- Gripping surface on the first segment of a robot finger. 900 a year.
- Datum: the knuckle pin's height, z along the finger; y = 0 on the finger's mid-plane, front negative.
- Segment: 17.8 mm wide, front at y = -10, with rounded flanks.
- Seat: 0.85 mm below that surface, from about z = 10 to 22 at the front, and round both flanks to y = 2. Its corners keep the cutter's radius.
- Two screw heads lie flush in the seat, at z = 12.9 and 16.4.
- Next segment: begins along a straight seam, slanted by 25.6°, and must fold past it.
- Neighbouring fingers: 20 mm from centre to centre.
- Load: up to about 230 N pressed on an object (4.65 N m in mid-travel, at 20 mm from the knuckle).
- -20 to 60 °C.

The pad has to grip, cover two screws and stay out of the joint's way. Silicone remains soft over the whole temperature range, and a small press mould gives it the segment's curved form.

It fills the 0.85 mm seat and stands 0.25 mm proud, so objects touch rubber before metal. That makes it 1.1 mm thick. Over the pads a finger is 18.3 mm wide, which leaves 1.7 mm to its neighbour.

Along the edge inside the seat, a rim 1.2 mm wide is only 0.55 mm thick. A full-depth edge would ride up on the radius that the cutter leaves in the seat's corner, and the pad would lift there.

At the front the pad runs right out to the segment's lower edge and to the slanted seam, and is cut off flush with both. It wraps round the flanks, so a side grip also meets rubber. It is bonded in place, over the screw heads.

The model, in build123d:

```python
"""Finger first pad."""

import math
from collections import namedtuple
from functools import cache
from build123d import *

ROW_PITCH = 1.85
HUB_W = 2.9
Wheel = namedtuple("Wheel", "teeth seats rows bare", defaults=(1, True))  # roller seats from the eye on; bare: beyond them it is cut back to a smooth hub
KNUCKLE_SPROCKET, JOINT_SPROCKET, FINGER_SECTOR, TIP_SPROCKET = Wheel(22, 21, 1, False), Wheel(22, 6), Wheel(13, 5, 1, False), Wheel(16, 6)
THUMB_SPROCKET = Wheel(18, 6, 2)
THUMB_SECTOR = Wheel(22, 5)
THUMB_TIP_SPROCKET = Wheel(18, 6)
HUB_X = 3  # where the first chains' wheels begin, beside the core
JOINT_Y = -1
WINDOW_Y = -6.2
EAR_R = 4.2
TIP_EAR_R = 4.55
FORK_DEPTH = 6.3
LANE_DEPTH = 7.8
SEAM_SLANT, JOINT_GAP = 25.6, 0.15  # the straight seam between a finger's first and middle link
FINGER_PAD_PROUD = 0.25
FINGER_PAD_SUNK = 0.85
FINGER_FULL = (3.3, 2.6)
PAD_RIM = 1.2, 0.3  # width and depth of a pad's thinner rim, which clears the cutter's radius in its seat
Spring = namedtuple("Spring", "wire pitch coils preload inner fork")  # preload in degrees; from and to across the joint
FINGER_SPRING, THUMB_SPRING = Spring(0.5, 0.51, 4, 90, 3.35, 6.3), Spring(0.6, 0.61, 4, 55, 3.55, 7.1)  # a pair holds the open joint with 19 and 24 N mm
SENSOR = (5, 7, 1.4)
SENSOR_Z = 13.5
Digit = namedtuple("Digit", "first middle tip slim root wheel sector end eyes spring")
INDEX = Digit(31, 22.9, 25.7, 0, KNUCKLE_SPROCKET, JOINT_SPROCKET, FINGER_SECTOR, TIP_SPROCKET, (-200.6, 129.4, -30, 90), FINGER_SPRING)
THUMB = Digit(35.9, 30.6, 36.6, 0, THUMB_SPROCKET, THUMB_SPROCKET, THUMB_SECTOR, THUMB_TIP_SPROCKET, (-22.1, 110, 21.4, 120.7), THUMB_SPRING)
FLEXION_RANGE = (0, 64)
THUMB_ROOT_R, THUMB_END_R, THUMB_END_EDGES = 5, 4.45, (198, 311)  # the ears of its middle link and of its tip, and where the two edges of the tip's ear face
THUMB_RIM = 2  # under the sleeve the middle link's back starts so far beyond its pin, and the sensor's lead passes between it and the motor
THUMB_MIDDLE = ((-6, 9.4, -10.6, 7), (8, 9.6, -10.9, 8.6), (19, 9.6, -10.9, 9.4), (28, 9.2, -10.8, 8), (38, 8.9, -10.6, 7))  # z, half width, front, back
THUMB_TIP = ((-6, 9.1, -12.6, 7.8), (4, 9.1, -13.1, 7.1), (14, 9, -13.4, 6.3), (24, 8.5, -13, 4.9))


def polar(r, angle, centre=(0, 0)):
    return centre[0] + r * math.cos(math.radians(angle)), centre[1] + r * math.sin(math.radians(angle))


def outline(corners):
    """A face through corners (u, v) or (u, v, radius)."""
    points, turns = [Vector(c[0], c[1]) for c in corners], []
    for k, (p, c) in enumerate(zip(points, corners)):
        r = c[2] if len(c) > 2 else 0
        a, b = (points[k - 1] - p).normalized(), (points[(k + 1) % len(points)] - p).normalized()
        half = math.radians(a.get_angle(b)) / 2
        turns.append((p + a * r / math.tan(half), p + (a + b).normalized() * (r / math.sin(half) - r), p + b * r / math.tan(half)) if r else (p,))
    edges = [Edge.make_three_point_arc(*t) for t in turns if len(t) > 1]
    edges += [Edge.make_line(t[-1], u[0]) for t, u in zip(turns, turns[1:] + turns[:1]) if (t[-1] - u[0]).length > 1e-6]
    return Face(Wire.combine(edges)[0])


def oblong(u0, u1, v0, v1, r=0):
    return outline([(u0, v0, r), (u1, v0, r), (u1, v1, r), (u0, v1, r)])


def on_tangent(r, angle, u):
    """The point at u of the tangent that touches a circle round the origin at `angle`."""
    c, s = polar(1, angle)
    return u, (r - u * c) / s


def ear(r, a, b):
    """The corner in which the tangents at the angles a and b meet, rounded to their circle."""
    return *polar(r / math.cos(math.radians(b - a) / 2), (a + b) / 2), r


def shifted(corners, du, dv):
    return [(c[0] + du, c[1] + dv, *c[2:]) for c in corners]


def along(axis, sketch, start, end, mode=Mode.ADD):
    """Extrudes a sketch along X (drawn in y, z), Y (drawn in x, z) or Z (drawn in x, y)."""
    low = min(start, end)
    plane, way = {"X": (Plane.YZ.offset(low), (1, 0, 0)), "Y": (Plane.XZ.offset(-low), (0, 1, 0)), "Z": (Plane.XY.offset(low), (0, 0, 1))}[axis]
    sketches = sketch if isinstance(sketch, list) else [sketch]
    return extrude([plane.location * s for s in sketches], amount=abs(end - start), dir=way, mode=mode)


def blend(rows, z):
    """The row at z, on curves that pass through the given rows and never overshoot them."""
    rates = [[(v - u) / (b[0] - a[0]) for u, v in zip(a, b)] for a, b in zip(rows, rows[1:])]
    slopes = [rates[0], *([2 * p * q / (p + q) if p * q > 0 else 0 for p, q in zip(a, b)] for a, b in zip(rates, rates[1:])), rates[-1]]
    k = min(max(sum(r[0] <= z for r in rows) - 1, 0), len(rows) - 2)
    h = rows[k + 1][0] - rows[k][0]
    t = (z - rows[k][0]) / h
    return [(1 + 2 * t) * (1 - t) ** 2 * a + t * (1 - t) ** 2 * h * p + t * t * (3 - 2 * t) * b + t * t * (t - 1) * h * q
            for a, b, p, q in zip(rows[k], rows[k + 1], slopes[k], slopes[k + 1])]


def steps(start, end, count):
    return [start + (end - start) * k / count for k in range(count + 1)]


def ring(points):
    return Wire([Edge.make_spline(points, periodic=True, parameters=list(range(len(points) + 1)))])


def section(z, x0, x1, y0, y1, front, back, mid=0, count=24):
    """A rounded outline at height z, widest at y = mid. Fullness 2 is an ellipse and 6 nearly square."""
    points = []
    for angle in steps(90, 450, count)[:-1]:
        c, s = polar(1, angle)
        n = back if s > 0 else front
        r = (abs(c) ** n + abs(s) ** n) ** (-1 / n)
        points.append(Vector((x0 + x1) / 2 + (x1 - x0) / 2 * r * c, mid + (y1 - mid if s > 0 else mid - y0) * r * s, z))
    return ring(points)


@cache
def limb_skin(rows, grow=0, end=None, full=FINGER_FULL, mid=0):
    """A digit's link through rows (z, half width, front, back); with `end` it closes there in a dome."""
    stations = [blend(rows, z) for z in steps(rows[0][0], rows[-1][0], 10 if end else 6)]
    stations = [(z, w + grow, y0 - grow, y1 + grow) for z, w, y0, y1 in stations]
    if end:
        z, w, y0, y1 = stations[-1]
        for angle in (14, 28, 42, 56, 69, 81):
            f, rise = polar(1, angle)
            f = f ** 0.85 * (1 - 0.12 * rise)
            stations.append((z + (end + grow - z) * rise / math.sin(math.radians(81)), w * f, mid + (y0 - mid) * f, mid + (y1 - mid) * f))
    return Solid.make_loft([section(z, -w, w, y0, y1, *full, mid) for z, w, y0, y1 in stations])


def hub_width(wheel):
    return HUB_W + (wheel.rows - 1) * (ROW_PITCH - 0.15)


def slimmed(rows, d):
    return tuple((z, w - d.slim, y0 + d.slim / 2, y1 - d.slim) for z, w, y0, y1 in rows)


def first_skin(d, grow=0):
    return limb_skin(slimmed(((5, 8.9, -10, 9.1), (20, 8.9, -10, 8.8), (d.first + 2, 8.55, -9.6, 8.4)), d), grow)


def middle_skin(d, grow=0):
    if d is THUMB:
        return limb_skin(THUMB_MIDDLE, grow, full=(3, 2.4))
    return limb_skin(slimmed(((-6, 8.5, -9.4, 8.6), (7, 8.85, -9.45, 8.1), (d.middle - 8, 8.4, -9.45, 7.6), (d.middle, 7.85, -9.3, 7.25), (d.middle + 6, 7.6, -9.2, 7)), d), grow)


def tip_skin(d, grow=0):
    if d is THUMB:
        return limb_skin(THUMB_TIP, grow, d.tip, (2.7, 2.4), -2)
    return limb_skin(slimmed(((-6, 7.8, -9.2, 7.4), (6, 7.35, -9.3, 6.9), (12, 6.9, -8.3, 6.3), (d.tip - 7.5, 6.4, -7.4, 5.6)), d), grow, d.tip - FINGER_PAD_PROUD, (2.8, 2.6))


def about_joint(corners, z=0):
    return shifted(corners, JOINT_Y, z)


def seam_at(d, y, below=0):
    """A point on the first link's top edge, or so far below it."""
    return y, d.first + on_tangent(EAR_R + JOINT_GAP + below, 270 + SEAM_SLANT, y - JOINT_Y)[1]


def first_profile(d):
    """Its lower edge lies on the palm when the knuckle is shut."""
    front, lift = -10.4 + d.slim / 2, 0.6 * d.slim
    return outline([(12, 7.5), (1.5, 7.5), (-2, 8.45 + lift, 8), (front, 9.8 + lift, 1.5), (*seam_at(d, front), 1.5), seam_at(d, 12)])


def pad_zone(link, d):
    """Where a link's pad lies, seen from the side."""
    if link == "first":
        return outline([(-14, 6), (-8.8, 6), (-5, 9.7 + 0.6 * d.slim, 1.5), (1.9, 8.3 + 0.6 * d.slim, 1.6), (*seam_at(d, 1.3, 0.7), 1.6), (*seam_at(d, -5, 0.7), 1.5), (-9, d.first - 5), (-14, d.first - 5)])
    if link == "middle" and d is THUMB:
        return outline([(-14, 8.6), (-8, 7.6), (1.5, 7.6, 1), (1.5, d.middle - 5.3, 1), (-7, d.middle - 6.1), (-11, d.middle - 8.6), (-14, d.middle - 8.6)])
    if link == "middle":
        return outline([(-14, 4.6), (-8, 4.6), (-4.3, 1, 2.5), (0.7, 2.7, 1.4), (-0.4, d.middle - 3.6, 1.5), (-6.5, d.middle - 6.8), (-9, d.middle - 8.3), (-14, d.middle - 8.3)])
    if d is THUMB:
        return outline([(-17, 12.4), (-13, 12.4), (-9.5, 10.8), (-1.3, 10.8, 1), (-2.4, d.tip + 2), (-17, d.tip + 2)])
    return outline([(-14, 7.1), (-0.8, 7.1, 1), (-0.2, d.tip + 2), (-14, d.tip + 2)])


SKINS = {"first": first_skin, "middle": middle_skin, "tip": tip_skin}


def middle_profile(d):
    """A finger's link has skirts at both ends. The thumb's ends under the ears of its tip, and its front gives way to them."""
    if d is THUMB:
        r, front, back = THUMB_END_R + JOINT_GAP, THUMB_END_EDGES[0] + FLEXION_RANGE[1] * d.sector.teeth / d.end.teeth, THUMB_END_EDGES[1]
        root = [(-14, 7), (-8.7, 7), (-THUMB_ROOT_R, 1.2), ear(THUMB_ROOT_R, 180, 270), ear(THUMB_ROOT_R, 270, 360), (THUMB_ROOT_R, THUMB_RIM, 1.3), (14, THUMB_RIM)]
        end = [on_tangent(r, back, 12), ear(r, front, back), on_tangent(r, front, -6.4), (-10.2, -7.9), (-14, -8.5)]
    else:
        front, back = 180 + SEAM_SLANT, 270 + SEAM_SLANT
        root = [(-14, 10), on_tangent(EAR_R, front, -9.4), ear(EAR_R, front, back), on_tangent(EAR_R, back, 12)]
        end = [(14, 1.2), (-3.25, 5.5, TIP_EAR_R), (-5.9, -4.5), (-7.6, -6.9), (-9, -7.7), (-14, -7.7)]
    return outline([*about_joint(root), *about_joint(end, d.middle)])


def fork_x(d):
    return HUB_X + hub_width(d.wheel) + 0.05


def root_fork(d):
    """Behind the lip of its window it is deeper, for the chains."""
    along("Z", oblong(-fork_x(d), fork_x(d), -16, 4.5 if d is THUMB else 5.7, 1.3), -8, FORK_DEPTH, Mode.SUBTRACT)
    if d.wheel == JOINT_SPROCKET:
        along("Z", oblong(-fork_x(d), fork_x(d), WINDOW_Y, 5.7, 1.3), 0, LANE_DEPTH, Mode.SUBTRACT)


@cache
def pad_form(link, d):
    with BuildPart() as form:
        add(SKINS[link](d, FINGER_PAD_PROUD))
        along("X", pad_zone(link, d), -12, 12, Mode.INTERSECT)
        if link == "first":  # at the front, a finger's pads run out to the edges of their links
            along("X", first_profile(d), -12, 12, Mode.INTERSECT)
        if link == "middle" and d is not THUMB:
            along("X", middle_profile(d), -12, 12, Mode.INTERSECT)
            root_fork(d)
    return form.part


@cache
def pad_bed(link, d):
    """What a pad's underside follows."""
    with BuildPart() as bed:
        add(SKINS[link](d, -PAD_RIM[1]))
        along("X", offset(pad_zone(link, d), -PAD_RIM[0], mode=Mode.PRIVATE).face(), -12, 12, Mode.SUBTRACT)
        add(SKINS[link](d, -FINGER_PAD_SUNK))
        if link == "tip":  # a boss of the pad bears on the sensor
            along("Y", sensor_outline(d, -0.3, 1), -16, sensor_floor(d) - SENSOR[2], Mode.SUBTRACT)
    return bed.part


@cache
def make_pad(link, d):
    with BuildPart() as pad:
        add(pad_form(link, d))
        add(pad_bed(link, d), mode=Mode.SUBTRACT)
    return pad.part


def sensor_floor(d):
    return -10.2 if d is THUMB else -4.9 + 0.75 * d.slim


def sensor_z(d):
    return SENSOR_Z + (6 if d is THUMB else 0)


def sensor_outline(d, grow, r):
    w, h = SENSOR[0] / 2 + grow, SENSOR[1] / 2 + grow
    return oblong(-w, w, sensor_z(d) - h, sensor_z(d) + h, r)


result = make_pad('first', INDEX)
```
